- Cross-member of a reclining chair's prop. It drops into a pair of notches to hold the back at the chosen slope.
- Joins two beech arms, 32 mm deep and 20 mm thick, whose inner faces must stay 540 mm apart. The joints are glued and must not show outside.
- Rests in notches of 10.5 mm radius, in rails 20 mm thick centred 236 mm either side of the chair's middle.
- Spring hooks over the notches have a 19 mm mouth. The dowel must lift them by about 1 mm as it passes.
- Test load: 670 N at each notch.
- Handled directly, outdoors, with sand about.
- One per chair, 20,000 a year.

A 19 mm hook mouth and 1 mm of spring call for a 20 mm diameter, which also sits in the 10.5 mm radius notches with a little room. Strength agrees. Taking each end as supported halfway along a 15 mm spigot, the load acts 41.5 mm from its support. That makes 28 N m, or 35 MPa in a 20 mm round. Clear dry beech breaks above 100 MPa.

Standard beech dowel stock is sawn to length and both ends are turned to 17.9 mm over 15 mm. Turning makes the glue fit independent of scatter in the stock's diameter, and creates shoulders exactly 540 mm apart to set the prop's width. The spigots stop inside the 20 mm arms, so nothing shows on the arms' outer faces. A 1 mm chamfer leads each into its bore.

CAD program (CadQuery, mm):

```python
"""Dowel."""

import cadquery as cq

WIDTH = 580
THICK = 20
DOWEL_D = 20
SPIGOT_D, SPIGOT_L, SPIGOT_CHAMFER = 18, 15, 1
SPIGOT_PLAY = 0.1
PROP_SIDE = WIDTH / 2 - THICK

dowel = (
    cq.Workplane("XY")
    .cylinder(2 * (PROP_SIDE + SPIGOT_L), (SPIGOT_D - SPIGOT_PLAY) / 2)
    .edges("%CIRCLE")
    .chamfer(SPIGOT_CHAMFER)
    .union(cq.Workplane("XY").cylinder(2 * PROP_SIDE, DOWEL_D / 2))
)

result = dowel
```
